- Bars a toy car's lane and is lifted by a small servo. Two per parking lot, 20 a year.
- Datum: shaft axis, and the floor of the hub disc's groove as height 0; x along the boom, mm.
- Groove: 6.3 wide, 0.8 deep, from x = -9.15 to the disc's edge at x = 12.5.
- Hub screw on the axis, driven from the front: 2 x 10 tapping, head 3.8 across and 1.7 high. The shaft's bore starts 2.7 behind the groove's floor and is 5.5 deep.
- Two 1.2 mm tapping screws come from behind at x = 6.5 and 10.5, and stand 2.6 out of the floor.
- The lane runs from x = 33 to the board's edge at 111. A sensor bracket stands 7.2 in front of the groove's floor.
- Loads: a car's push of 10 N at x = 50.5, towards the disc; servo stall, 0.16 N m.

The groove fixes the width at 6 mm; the push settles the thickness. At the disc's edge the moment is 10 x (50.5 - 12.5) = 380 N mm. A 4 mm bar has a section modulus of 16 mm3 and sees 24 MPa, about half of PLA's strength along its beads. At 3 mm it would be 42 MPa. The bar also stays 3.2 mm clear of the bracket.

It ends at x = 101, so the lane is barred to 10 mm from the board's edge, with a 9 mm tail in the groove.

The hub screw's head sits in a recess 1.6 mm deep. That brings it almost flush and puts 4.9 mm of screw into the shaft's bore. The two rear pilots are blind, 3.1 mm deep, and leave 0.9 mm of skin in front.

The boom is printed flat, of perimeters only, so the beads run from root to tip. The 1 mm pilots are too fine to print true and are drilled.

CAD program (CadQuery, mm):

```python
"""Boom."""

import cadquery as cq

M2_CLEAR = 2.4
EDGE_BREAK = 0.3
ARM_L = 14.5
ARM_HOLE_PITCH = 2
ARM_HOLE_COUNT = 6
ARM_HOLES = [(ARM_L - k * ARM_HOLE_PITCH, 0) for k in range(ARM_HOLE_COUNT)]
BOOM_REACH, BOOM_TAIL, BOOM_H, BOOM_T = 101, 9, 6, 4
HEAD_ROOM_D, HEAD_ROOM_DEPTH = 4.2, 1.6  # for the hub screw
ARM_SCREWS = ARM_HOLES[2::2]
ARM_PILOT_D = 1
ARM_PILOT_L = 3.1


boom = (
    cq.Workplane("XY", origin=(-BOOM_TAIL, 0, 0))
    .box(BOOM_TAIL + BOOM_REACH, BOOM_H, BOOM_T, centered=(False, True, False))
    .faces("<Z")
    .edges()
    .chamfer(EDGE_BREAK)
    # the hub screw lies flush and clamps boom, disc and horn on the spline
    .faces(">Z")
    .workplane(origin=(0, 0, BOOM_T))
    .cboreHole(M2_CLEAR, HEAD_ROOM_D, HEAD_ROOM_DEPTH)
    # blind pilots for the arm screws
    .faces("<Z")
    .workplane(origin=(0, 0, 0))
    .pushPoints(ARM_SCREWS)
    .cskHole(ARM_PILOT_D, ARM_PILOT_D + 2 * EDGE_BREAK, 90, depth=ARM_PILOT_L)
)

result = boom
```
